- Job: carry one end of a sprayer's tank back from a hitch post. 400 a year, outdoors.
- Datum: post's outer face (x, outward), its rear face (y, back), underside of the tank support (z).
- Post: 76 mm square; weld to its outer face.
- Tank support: M12 bolts at x 74, y 411 ± 241; drain holes at 411 ± 165 and ± 317 must stay open. Welding error ± 10 mm in x.
- Platform arms, outside: M12 at y 51 and 508, z −73 and −163.
- Boom mount, a channel inside from z −3 to −105: M12 at y 584 and 804, z −34.5 and −73.5.
- Cross member, inside: y 479, 127 mm high, centred at z −112.
- Gussets and an end plate will be cut to suit.
- Loads: 7.5 kN from the tank; 0.74 kN of boom at y 1,605; both 1.5 times on rough ground. One 1,200 N man on the arms, 590 mm out.

The bolts ask for an upright web against the post and a shelf outboard of it. One folded plate gives both, with no long weld. Bending is greatest at the post: 1.5 × (7.5 kN × 0.411 m + 0.74 kN × 1.605 m) = 6.4 kNm. A 5 mm web, 295 mm deep there, has 72,400 mm³ and stands at 88 MPa. The offset tank load adds twist, so I choose S355 and leave margin.

The web tapers from 309 mm at the front to 108 mm, which still covers the boom mount. The shelf is 138 mm wide with a 44 mm lip to stiffen its edge. A lower flange turns inward and starts just behind the post, so the web can lie flat on it.

Six slots, 32 by 13.5 mm, give the tank bolts their 10 mm each way and keep the drains open. The plate is laser cut and folded at 9.5 mm inside radius. Two 11 mm holes in the lip lie close to a bend and are drilled afterwards.

The part in FreeCAD (millimetres):

```python
"""Right rail.

x and z start at the brief's datum, but y starts at the rail's front end, 65.2 mm ahead of the post's rear face.
The neighbours' places are those on the whole sprayer: x from its middle, y from the post's front face, z from the ground.
"""

import math

import FreeCAD as App
import Part
from FreeCAD import Vector

SIDES = (1, -1)
THIN = 3
PLATE = 5
THICK = 6
S355_R = {2.5: 4, THIN: 6, PLATE: 9.5}  # inside radius of a cold bend in S355, by thickness
HOLE = {6: 6.6, 8: 9, 10: 11, 12: 13.5}
POST = 76.2
POST_X = 447.5
FRAME_X = POST_X + POST / 2
RAIL_Y, RAIL_TOP, RAIL_LENGTH, RAIL_WIDTH, RAIL_LIP, RAIL_DEPTH, RAIL_SLOPE = 11, 843, 914, 138, 44, 309, 12.4
RAIL_R, RAIL_CHORD, RAIL_CHORD_W, LIP_HOLES = S355_R[PLATE], (65, 925), 26, [(104, -24), (561, -24)]
MOUNT_Z = 789
MOUNT_BOLTS = [(y, MOUNT_Z + z) for y in (660, 880) for z in (19.5, -19.5)]
TANK = Vector(0, 487.5, 1270)
SKID_BOLT_X = 560
SKID_SLOTS = (165, 241, 317)
ARM_YS = (97, 554)
ARM_HOLE_Y = 30
ARM_BOLT_ZS = (770, 680)

angle = math.radians(RAIL_SLOPE)
slope = Vector(0, math.cos(angle), math.sin(angle))
outer_r = RAIL_R + PLATE
k = math.sqrt(0.5)


def line(x1, z1, x2, z2):
    """Straight edge in the XZ plane."""
    return Part.makeLine(Vector(x1, 0, z1), Vector(x2, 0, z2))


def bend(x, z, r, side, up):
    """Quarter circle about (x, z) in the XZ plane, in the quadrant given by the signs side and up."""
    return Part.Arc(
        Vector(x + side * r, 0, z),
        Vector(x + side * r * k, 0, z + up * r * k),
        Vector(x, 0, z + up * r),
    ).toShape()


# Web, top and lip
profile = Part.Wire([
    line(0, -RAIL_DEPTH, 0, -outer_r),
    bend(outer_r, -outer_r, outer_r, -1, 1),
    line(outer_r, 0, RAIL_WIDTH - outer_r, 0),
    bend(RAIL_WIDTH - outer_r, -outer_r, outer_r, 1, 1),
    line(RAIL_WIDTH, -outer_r, RAIL_WIDTH, -RAIL_LIP),
    line(RAIL_WIDTH, -RAIL_LIP, RAIL_WIDTH - PLATE, -RAIL_LIP),
    line(RAIL_WIDTH - PLATE, -RAIL_LIP, RAIL_WIDTH - PLATE, -outer_r),
    bend(RAIL_WIDTH - outer_r, -outer_r, RAIL_R, 1, 1),
    line(RAIL_WIDTH - outer_r, -PLATE, outer_r, -PLATE),
    bend(outer_r, -outer_r, RAIL_R, -1, 1),
    line(PLATE, -outer_r, PLATE, -RAIL_DEPTH),
    line(PLATE, -RAIL_DEPTH, 0, -RAIL_DEPTH),
])
rail = Part.Face(profile).extrude(Vector(0, RAIL_LENGTH, 0))

# Sloping lower edge of the web
rise = RAIL_LENGTH * math.tan(angle)
triangle = Part.makePolygon([
    Vector(-THICK, -RAIL_LENGTH, -RAIL_DEPTH - rise),
    Vector(-THICK, 2 * RAIL_LENGTH, -RAIL_DEPTH + 2 * rise),
    Vector(-THICK, 2 * RAIL_LENGTH, -RAIL_DEPTH - rise),
    Vector(-THICK, -RAIL_LENGTH, -RAIL_DEPTH - rise),
])
below = Part.Face(triangle).extrude(Vector(2 * THICK, 0, 0))
rail = rail.cut(below)

# Bent flange along the lower edge
chord_start = Vector(0, 0, -RAIL_DEPTH) + slope * RAIL_CHORD[0]
flange_end = -RAIL_R - RAIL_CHORD_W
profile = Part.Wire([
    line(PLATE, 0, 0, 0),
    bend(-RAIL_R, 0, RAIL_R, 1, -1),
    line(-RAIL_R, -RAIL_R, flange_end, -RAIL_R),
    line(flange_end, -RAIL_R, flange_end, -outer_r),
    line(flange_end, -outer_r, -RAIL_R, -outer_r),
    bend(-RAIL_R, 0, outer_r, 1, -1),
])
flange = Part.Face(profile).extrude(Vector(0, RAIL_CHORD[1] - RAIL_CHORD[0], 0))
flange.Placement = App.Placement(chord_start, App.Rotation(Vector(1, 0, 0), RAIL_SLOPE))
rail = rail.fuse(flange)

# Holes in the web, the lip and the top
bolts = MOUNT_BOLTS + [(y + ARM_HOLE_Y, z) for y in ARM_YS for z in ARM_BOLT_ZS]
web_holes = [
    Part.makeCylinder(HOLE[12] / 2, 2 * THICK, Vector(-THICK, y - RAIL_Y, z - RAIL_TOP), Vector(1, 0, 0))
    for y, z in bolts
]
# Each lip hole is cut in two halves that meet at mid-plate
lip_holes = [
    Part.makeCylinder(HOLE[10] / 2, THICK, Vector(RAIL_WIDTH - PLATE / 2 + x, y, z), Vector(1, 0, 0))
    for y, z in LIP_HOLES
    for x in (-THICK, 0)
]
slot_r = HOLE[12] / 2
slot_x = 32 / 2 - slot_r
slot = Part.Face(Part.Wire([
    Part.makeLine(Vector(-slot_x, -slot_r, -THICK), Vector(slot_x, -slot_r, -THICK)),
    Part.Arc(
        Vector(slot_x, -slot_r, -THICK), Vector(slot_x + slot_r, 0, -THICK), Vector(slot_x, slot_r, -THICK)
    ).toShape(),
    Part.makeLine(Vector(slot_x, slot_r, -THICK), Vector(-slot_x, slot_r, -THICK)),
    Part.Arc(
        Vector(-slot_x, slot_r, -THICK), Vector(-slot_x - slot_r, 0, -THICK), Vector(-slot_x, -slot_r, -THICK)
    ).toShape(),
])).extrude(Vector(0, 0, 2 * THICK))
skid_slots = [
    slot.translated(Vector(SKID_BOLT_X - FRAME_X, TANK.y - RAIL_Y + s * y, 0))
    for y in SKID_SLOTS
    for s in SIDES
]

result = rail.cut(web_holes).cut(lip_holes).cut(skid_slots)
Part.show(result)
```
